Design the rigid sleeve between a soft silicone finger and the clamp that carries it. Datum: its axis and top face, depths measured down.

The clamp is a 22 mm bore over the top 12 mm. Its key, 4.4 mm high and 11 mm wide, reaches to 9.8 mm from the axis on the fruit side, 7 mm down.

The finger's rubber neck is 18 mm outside with a 2 mm wall, from 17 to 26 mm down. A plug with 15 mm barbs sits inside it, and the wall must be squeezed to 1.5 mm to seal. On the plug the neck swells to 18.8 mm and still has to slide in. The plug's 9.9 mm stem rises to the top face and is kept by a 10 x 1 circlip seated 3 mm down. Below 26 mm the finger has a 19.2 mm collar, 7 mm long, and on the fruit side a 22 mm wide block that begins 1.5 mm behind the axis.

Air at 0.95 bar pulls the finger with 24 N. Make 300 a year.

The neck has to slide in under squeeze and then seal, which calls for a smooth, slippery bore. Acetal bar turned on a lathe gives that, and at 300 a year it needs no mould.

The seal bore is 18 mm, which leaves 1.5 mm beside the 15 mm barbs. Below it a cone opens to 19.2 mm over 2 mm of length, so the 18.8 mm swollen neck enters freely and is pressed in gradually all round.

Above the neck, a 14 mm thick web with a 10 mm bore guides the stem. An 18 mm recess, 3 mm deep, gives the circlip its seat.

The body is 22 mm across and 33 mm long. Its last 7 mm is milled away on the fruit side to clear the finger's block; the half skirt that remains backs the collar. A milled flat, 5 mm high and 1.5 mm deep, takes the key with 0.3 mm to spare at each face. A fine turned line runs round the half skirt.

CAD program (CadQuery, mm):

```python
"""Holder."""

import cadquery as cq

SPINE = 1.5  # behind the holder's axis
BAND_EDGE = 0.3
NECK_D = 18
NECK_TOP = 17
HOLDER_D, HOLDER_L, SKIRT_L = 22, 26, 7
SEAM_S, SEAM_W, SEAM_DEPTH = 27, 0.8, 0.3  # turned line above the holder's foot
MOUTH_D, MOUTH_L = 19.2, 2  # the neck, swollen to 18.8 on the plug, enters by a cone of 17 degrees all round
STEM_D = 10
RECESS_DEPTH = 3
FLAT_S, FLAT_DEPTH = (4.5, 9.5), 1.5  # flat that clocks the holder and sets its height
LEAD_IN = 0.5


def holder_bore():
    """Radius and z up the neck's seat, from the skirt's end."""
    end, mouth, neck = -HOLDER_L - SKIRT_L, MOUTH_D / 2, NECK_D / 2
    return [(mouth + BAND_EDGE, end), (mouth, end + BAND_EDGE), (mouth, -HOLDER_L), (neck, MOUTH_L - HOLDER_L), (neck, -NECK_TOP),
            (STEM_D / 2 + LEAD_IN, -NECK_TOP), (STEM_D / 2, LEAD_IN - NECK_TOP)]


length = HOLDER_L + SKIRT_L
holder = (
    cq.Workplane("XY")
    .circle(HOLDER_D / 2)
    .extrude(-length)
    .faces(">Z")
    .workplane()
    .hole(NECK_D, RECESS_DEPTH)
    .faces("<Z or >Z")
    .edges()
    .chamfer(LEAD_IN)
)
bore = (
    cq.Workplane("XZ")
    .polyline([(0, 0), (0, -length), *holder_bore(), (STEM_D / 2, 0)])
    .close()
    .revolve(360, (0, 0), (0, 1))
)
seam = (
    cq.Workplane("XZ")
    .moveTo(HOLDER_D / 2, -SEAM_S)
    .rect(2 * SEAM_DEPTH, SEAM_W)
    .revolve(360, (0, 0), (0, 1))
)
# the inner half makes room for the finger's lip
lip_room = (
    cq.Workplane("XY", origin=(-SPINE, 0, -length))
    .box(HOLDER_D, HOLDER_D, SKIRT_L, centered=(False, True, False))
)
flat = (
    cq.Workplane("XY", origin=(HOLDER_D / 2 - FLAT_DEPTH, 0, -FLAT_S[1]))
    .box(HOLDER_D, HOLDER_D, FLAT_S[1] - FLAT_S[0], centered=(False, True, False))
)

result = holder.cut(bore).cut(seam).cut(lip_room).cut(flat)
```
